We need 80,000 shafts a year for a tiny motor that turns a propeller at up to 45,000 rpm with 3 mN m. Take the top face of the upper bearing as z = 0, propeller upward.

- Two ball bearings, bore 1.5, inner ring 2.4 outside; the lower one ends at z = -8.2. They slide on by finger.
- The rotor's hub spans z = 0.5 to 2.4, with a 1.48 bore. It is pressed on from above and must stop at 0.5.
- The propeller sits on that hub. Its bore is 1.42 above a 0.3 lead-in, and it needs at least 2.5 mm of full-diameter grip.
- Below the lower bearing come a 0.2 shim and an E-clip DIN 6799 size 1.2, 0.3 thick. End play 0.05.
- The hole underneath is 3.4 wide to z = -9.7, then 2 wide and open. A pin comes up through it to back the shaft while the propeller is pressed on.

Crashes knock the propeller sideways.

The rotor's hub must stop 0.5 mm above the bearing, so the shaft carries a flange 0.5 mm thick. At 2.2 mm across it rests on the 2.4 mm inner ring and stays off the outer one.

Turning that flange from 2.2 mm bar would cut away over half the metal. At 80,000 a year I have it cold headed from wire instead. The steel is stainless 420, which hardens against knocks. Both sides of the flange are then ground to 1.5 mm for bearings and presses.

The clip's groove is 1.2 mm in diameter. Its lower flank lies 8.2 + 0.05 + 0.2 + 0.3 = 8.75 mm under the flange, which leaves the end play asked for. The groove is 0.4 mm wide for the 0.3 mm clip.

The shaft ends at z = 5.5, 3.1 mm above the hub. Less its own 0.2 mm chamfer and the propeller's 0.3 mm lead-in, that leaves 2.6 mm of full grip. The lower end, at -9.8, can be reached by the pin.

The part in build123d (millimetres):

```python
"""Motor shaft. Here z = 0 lies 8.4 mm below the top face of the upper bearing, which is at TUBE_TOP."""

from functools import cache
from build123d import *

BELL_Z = 4.9
RING_H = 4
CAP_Z = BELL_Z + RING_H
SHAFT_D, SHAFT_Z, SHAFT_TOP, SHAFT_CHAMFER = 1.5, -1.4, 13.9, 0.2
FLANGE_D = 2.2
GROOVE_D = 1.2
CLIP_T = 0.3
GROOVE_W = 0.4  # the narrowest blade, in place of the standard's 0.34
TUBE_TOP = 8.4
BEARING_SINK = 0.2
SHIM_T = 0.2
END_PLAY = 0.05


def outline(points):
    with BuildSketch() as sketch:
        Polygon(*points, align=None)
    return sketch.sketch


def turned(points):
    """A half section (radius, z), for a revolve about z."""
    return Plane.XZ * outline(points)


GROOVE_Z = BEARING_SINK - END_PLAY - SHIM_T - CLIP_T  # the groove's lower flank


@cache
def make_motor_shaft():
    r, c = SHAFT_D / 2, SHAFT_CHAMFER
    with BuildPart() as shaft:
        revolve(turned([
            (0, SHAFT_Z), (r - c, SHAFT_Z), (r, SHAFT_Z + c), (r, GROOVE_Z), (GROOVE_D / 2, GROOVE_Z), (GROOVE_D / 2, GROOVE_Z + GROOVE_W), (r, GROOVE_Z + GROOVE_W),
            (r, TUBE_TOP), (FLANGE_D / 2, TUBE_TOP), (FLANGE_D / 2, CAP_Z), (r, CAP_Z), (r, SHAFT_TOP - c), (r - c, SHAFT_TOP), (0, SHAFT_TOP)]), Axis.Z)
    return shaft.part


result = make_motor_shaft()
```
